Inside a mobile robot's skirt, a shelf is needed for the motor driver, just above the room where the laser scanner looks out.

Datum: midway between two upright posts, on the shelf's underside; x points ahead.

- Posts: 30 × 30 mm, at x = 0, y = ±55. They run on upward through the shelf's level.
- Each post has a corner bracket on its outer face, standing on the shelf: M6, at x = 0, y = ±88, bracket 4 mm thick.
- Driver: 0.42 kg, 140 mm across and 80 mm along x, flange 3 mm thick, four M4 at x = 28 and 88, y = ±65.
- A thin plastic shell lies 4 mm under the shelf. It is lowered ahead of the shelf, then slid back under it; on its way down its rear wall is a V in plan, at x = 136 in the middle and x = 96 at y = ±104. Nothing may hang down, and no nut can be reached from below.
- Twenty a year, indoors.

With no access from below, every thread has to be in the shelf itself. That sets the thickness: 6 mm of 6061-T6 gives an M6 six full turns. An M6 × 10 through the 4 mm bracket ends flush with the underside, and an M4 × 8 through the driver's flange stops 1 mm short of it, so nothing reaches the shell.

The plate is laser-cut and tapped, flat, with no bends. It measures 125 × 208 mm, with its front corners cut off so that the shell can pass on its way down, and all outer corners rounded to 8 mm. Two square openings of 30.8 mm let the posts through with 0.4 mm on each side, so the shelf slides down over them with the outer brackets already attached. The driver weighs about 4 N and its centre lies 58 mm ahead of the posts; that is 0.24 N m. The shelf's own 3.6 N, centred 38 mm ahead, adds 0.14 N m. Two brackets carry these 0.38 N m easily.

The model, in FreeCAD:

```python
"""Deck. Its underside lies on z = 0. Here -x points ahead, and the posts stand at x = -85."""

import FreeCAD as App
import Part
from FreeCAD import Vector

SIDES = (-1, 1)  # left, right
DECK_T = 6
DECK_OUTLINE = [(-185, 72), (-150, 104), (-60, 104)]  # its right half
MAST, MAST_Y, LOWER_MAST_X = 30, 55, -85  # profile 30 x 30, slot 8
BRACKET_HOLE = 18
DRIVER_X = -143
DRIVER_PITCH = (130, 60)


def grid(x, y, at=(0, 0)):
    return [(at[0] + a * x / 2, at[1] + b * y / 2) for a in SIDES for b in SIDES]


def mirrored(half):
    """A whole outline from its half on +y."""
    return half + [(x, -y) for x, y in half[::-1]]


LOWER_MASTS = [(LOWER_MAST_X, s * MAST_Y) for s in SIDES]
BRACKETS = [(LOWER_MAST_X, s * (MAST_Y + MAST / 2 + BRACKET_HOLE)) for s in SIDES]
DECK_TAPS = {4: grid(*DRIVER_PITCH[::-1], (DRIVER_X, 0)), 6: BRACKETS}

points = [Vector(x, y, 0) for x, y in mirrored(DECK_OUTLINE)[::-1]]
outline = Part.Face(Part.makePolygon(points + points[:1]))
deck = outline.extrude(Vector(0, 0, DECK_T))
corners = [e for e in deck.Edges if abs(e.CenterOfMass.z - DECK_T / 2) < 0.01]
deck = deck.makeFillet(8, corners)

opening = MAST + 0.8
cuts = [Part.makeBox(opening, opening, DECK_T + 2, Vector(x - opening / 2, y - opening / 2, -1))
        for x, y in LOWER_MASTS]
for d, places in DECK_TAPS.items():
    cuts += [Part.makeCylinder(d / 2, DECK_T + 2, Vector(x, y, -1)) for x, y in places]

result = deck.cut(cuts)
Part.show(result)
```
